- Joins a shoulder reducer's output to a robot's upper arm and ends its swing. Datum: output face, z up, x along the arm.
- Reducer: output Ø54, twelve M3 threads on Ø40. Its fixed Ø64 case ends 1 mm below the face; its spinning Ø24 shaft rises 1 mm above it.
- Arm: flat underside at z 11, a Ø30 bore 5 deep, two 4 mm dowels. It must go on one way only.
- A Ø18 cable sleeve comes down the middle and snaps in place; its barb sits 12.2 mm below its flange.
- Around it is a fixed drum, Ø85 inside. Its two urethane pads lie between radii 34 and 42, z -7 to 7.5, placed so that a 12 mm wide stop centred on x meets them at ±135°. Between the pads a 10 mm wide block, at 180°, reaches in to radius 32.25. Ten M3 screw heads stand on the drum's floor on Ø74, their tops at z -4.
- A 3 mm gauge pin comes through the drum along x at z 3.
- Loads: 34 N m turning, 150 N m tilting, crashes of 12 J.
- 600 a year, indoors.

Everything here is round except the stop, so the hub is turned from 6061 bar and the lug is milled out of the same piece. A separate lug would put its fastening in the path of every crash.

The lug is 12 mm wide and reaches radius 41.5, 1 mm short of the drum. It spans z -3.3 to 7.5, so it passes 0.7 mm over the drum's screw heads and meets 10.8 mm of each pad's height, and its lower part hangs outside the reducer's case. Its roots are rounded 2.6 mm.

A recess 0.8 mm deep centres the hub on the output, and a 3 mm high spigot centres the arm. The twelve screws run right through from the arm into the reducer. Two pressed dowels carry a crash from arm to lug; they sit at 15° and 165°, not opposite, so the arm fits one way.

A Ø26 relief at the bottom clears the spinning shaft and gives the sleeve's barb an edge to catch. The gauge pin's hole is in the lug.

The part in CadQuery (millimetres):

```python
"""Shoulder hub. Between the reducer's output and the arm; two dowels carry a blow on the stop between arm and lug; origin on the output's face."""

import math
import cadquery as cq

ZERO_PIN = 3  # a gauge pin through the drum and into the lug holds the shoulder straight while its zero is set
LEAD_IN = 0.5
SLIP = 0.04
DOWEL_PLAY = 0.02
CLEAR = {2.5: 2.9, 3: 3.4, 4: 4.5, 5: 5.5, 8: 9}  # ISO 273 medium


def polar(r, angle, about=(0, 0)):
    return about[0] + r * math.cos(math.radians(angle)), about[1] + r * math.sin(math.radians(angle))


def bolt_circle(d, count, start=0):
    return [polar(d / 2, start + k * 360 / count) for k in range(count)]


SHOULDER_Z = 180
UNIT_BODY = 64
UNIT_SHAFT = 24
UNIT_OUT_D = 54
UNIT_OUT_Z = 20
OUTPUT_SCREWS = bolt_circle(40, 12)
DRUM_D = 90
HUB_Z = SHOULDER_Z + UNIT_OUT_Z
J1_STOP_R = 2.6
HUB_D, HUB_SPIGOT, HUB_SPIGOT_H, HUB_PILOT, LUG_R, LUG_W, LUG_Z, J1_ZERO_Z = 62, 30, 3, 0.8, 41.5, 12, (-3.3, 7.5), 3
LINK_DOWEL, HUB_DOWELS = (4, 14), [polar(22, angle) for angle in (15, 165)]  # they aren't opposite, so the arm goes on one way only
SLEEVE_D = 18
LINK_1_Z = 211


def lug_plate(low, high, root=J1_STOP_R):
    """The hub with its stop lug."""
    base = cq.Workplane("XY", origin=(0, 0, low))
    lug = base.circle(LUG_R).extrude(high - low).intersect(
        base.box(DRUM_D, LUG_W, high - low, centered=(False, True, False), combine=False)
    )
    return (
        base.circle(HUB_D / 2 + 0.5).extrude(high - low)
        .union(lug)
        .edges("|Z")
        .filter(lambda e: e.Center().x > 0 and abs(e.Center().y) > 1 and math.hypot(e.Center().x, e.Center().y) < LUG_R - 1)
        .fillet(root)
    )


top, spigot, (low, high) = LINK_1_Z - HUB_Z, HUB_SPIGOT - SLIP, LUG_Z

boss = (
    cq.Workplane("XY", origin=(0, 0, high))
    .circle(HUB_D / 2).extrude(top - high)
    .faces(">Z").workplane(origin=(0, 0, top))
    .circle(spigot / 2).extrude(HUB_SPIGOT_H)
)
recess = (
    cq.Workplane("XY", origin=(0, 0, low))
    .circle((UNIT_BODY + 1) / 2).extrude(-HUB_PILOT - low)
    .faces(">Z").workplane(origin=(0, 0, 0))
    .circle(UNIT_OUT_D / 2).extrude(HUB_PILOT)
    .faces(">Z").workplane(origin=(0, 0, 0))
    .circle((UNIT_SHAFT + 2) / 2).extrude(2)
)
zero_hole = (
    cq.Workplane("YZ", origin=(HUB_D / 2 + 1.5, 0, J1_ZERO_Z))
    .circle((ZERO_PIN + DOWEL_PLAY) / 2).extrude(DRUM_D)
)

hub = (
    lug_plate(low, high)
    .union(boss)
    .cut(recess)
    .faces(">Z").workplane(origin=(0, 0, 0)).hole(SLEEVE_D)
    .faces(">Z").edges().chamfer(LEAD_IN)
    .faces(">Z").workplane(origin=(0, 0, 0)).pushPoints(OUTPUT_SCREWS).hole(CLEAR[3])
    .faces(">Z").workplane(origin=(0, 0, 0)).pushPoints(HUB_DOWELS).hole(LINK_DOWEL[0] - DOWEL_PLAY)
    .cut(zero_hole)
)

result = hub
```
